What we need is the cam that drives two radial plungers of a grease pump through a 7 mm stroke. It turns at 22 rpm, submerged in grease.

Datum: shaft axis and the plungers' mid-plane. The shaft is 10 mm, with a 3 × 3 × 16 key whose top lies 6.2 mm from the axis. The cam is clamped endwise between a shaft shoulder 10 mm below the mid-plane and a 14 mm spacer 10 mm above it.

A hardened ring runs on the cam and touches the plungers: bore 30 mm, width 12 mm, centred on the mid-plane. It must turn freely and stay in place between two standard 30 mm circlips, 1.5 mm thick. The plungers load it with up to 870 N, and the motor can give 8 N m. We build 2,000 pumps a year.

A 7 mm stroke needs a throw of 3.5 mm, so a round journal is bored that far off centre. The part is turned from 16MnCr5, broached for the key, then case-hardened and ground, because the ring slides on it.

The journal is 29.96 mm, which leaves the ring 0.04 mm of play. Pressure on it is modest: 870 / (30 × 12) = 2.4 N/mm².

The length of 20 mm fills the space between shoulder and spacer. Two grooves, 28.6 mm in diameter and 1.6 wide, lie 6.9 mm either side of the middle. With the circlips pushed against the outer walls of their grooves, the ring has about 0.4 mm of end play.

The wall is 6.5 mm on the thin side, and 5.8 mm under the grooves. The keyway is cut on the thick side, where more than 11 mm remain above it. It reaches 6.4 mm from the shaft's axis and clears the key by 0.2 mm.

CAD program (build123d, mm):

```python
"""Eccentric."""

from build123d import *

LEAD = 1
SHAFT_D = 10
KEY = 3
KEYWAY_R = 6.4
THROW = 3.5
CAM_D = 30
CAM_L = 20
RING_D = 42
RING_PLAY = 0.04
CLIP_D = 28.6
CLIP_SLOT = 1.6
CLIP_Z = 6.9
UP = (Align.CENTER, Align.CENTER, Align.MIN)


def ring(outer, inner, height):
    with BuildPart() as piece:
        Cylinder(outer / 2, height, align=UP)
        Hole(inner / 2)
    return piece.part


with BuildPart() as cam:  # about the middle of its journal; the shaft lies at -x
    Cylinder((CAM_D - RING_PLAY) / 2, CAM_L)
    chamfer(cam.edges().sort_by(Axis.Z)[-1], LEAD / 2)
    for z in -CLIP_Z, CLIP_Z:
        add(Pos(Z=z - CLIP_SLOT / 2) * ring(RING_D, CLIP_D, CLIP_SLOT), mode=Mode.SUBTRACT)
    with Locations((-THROW, 0)):
        Hole(SHAFT_D / 2)
        Box(KEYWAY_R, KEY, CAM_L, align=(Align.MIN, Align.CENTER, Align.CENTER), mode=Mode.SUBTRACT)

result = cam.part
```
